The lid of a battery box doubles as a step to a work platform, and this piece is the surface that a wet, muddy boot lands on. It lies on a flat, watertight lid of 2 mm sheet; from the box's middle the lid reaches 105.5 mm to each side, 121.5 mm to the front and 127.5 mm to the rear, with 4 mm corner radii, and two M6 screws hold it down 91 mm to the left and right of the middle. A person of 100 kg steps on it many times a day in all weathers, and 200 are needed a year.

Grip is the whole task, since the lid below already keeps the rain out. The surface can therefore be cut right through, and slots in plain sheet need no special tread plate.

- The piece is 2 mm S235, laser-cut to the lid's own outline, welded on top and coated with it. The two sheets together make a 4 mm step.
- Forty-two slots of 24 × 4 mm stand on a 30 mm grid. Neighbours lean 45° opposite ways, so some edges lie across the boot whichever way it slides.
- The pattern has seven rows of six slots, centred on the box's middle, and leaves 22 mm plain at the front and 28 mm at the rear. The front five rows alone would end 39 mm behind the middle, and the rear 88 mm of the step, next to the platform, would be smooth coated sheet on which a wet boot can slip.
- Two 6.6 mm holes pass the lid's screws, clear of the slots.

The slots form pockets 2 mm deep that hold some water and dirt. The coating has to cover their edges, and they need a brush now and then.

The model, in CadQuery:

```python
"""Lid tread."""

import cadquery as cq

SIDES = (-1, 1)
THIN = 2
CLEAR = {3: 3.4, 4: 4.5, 5: 5.5, 6: 6.6, 8: 9, 10: 11, 16: 17.5}
TRAY_REAR = -55
BOX_LEFT = 172
BOX_RIGHT = 375
BOX_FRONT = -290
BOX_POST = 15
BATTERY = (166, 175, 125)
LID_EAVES = (4, 10)


def tread_marks(body, columns, rows, about):
    """The herringbone of tread plate, cut through"""
    places = [((i + j) % 2, (about[0] + 30 * (i - (columns - 1) / 2), about[1] + 30 * (j - (rows - 1) / 2))) for i in range(columns) for j in range(rows)]
    for k in (0, 1):
        marks = (
            cq.Workplane("XY")
            .pushPoints([place for kind, place in places if kind == k])
            .slot2D(24, 4, 45 + 90 * k)
            .extrude(THIN)
        )
        body = body.cut(marks)
    return body


BOX_W = BOX_RIGHT - BOX_LEFT
BOX_D = TRAY_REAR - BOX_FRONT
BOX_POST_X = (BATTERY[0] + BOX_POST + 1) / 2

side, rear = LID_EAVES

lid = (
    cq.Workplane("XY")
    .box(BOX_W + 2 * side, BOX_D + side + rear, THIN, centered=(True, True, False))
    .edges("|Z")
    .fillet(4)
    .translate((0, (rear - side) / 2, 0))
)
post_holes = (
    cq.Workplane("XY")
    .pushPoints([(s * BOX_POST_X, 0) for s in SIDES])
    .circle(CLEAR[6] / 2)
    .extrude(THIN)
)

result = tread_marks(lid.cut(post_holes), 6, 7, (0, 0))
```
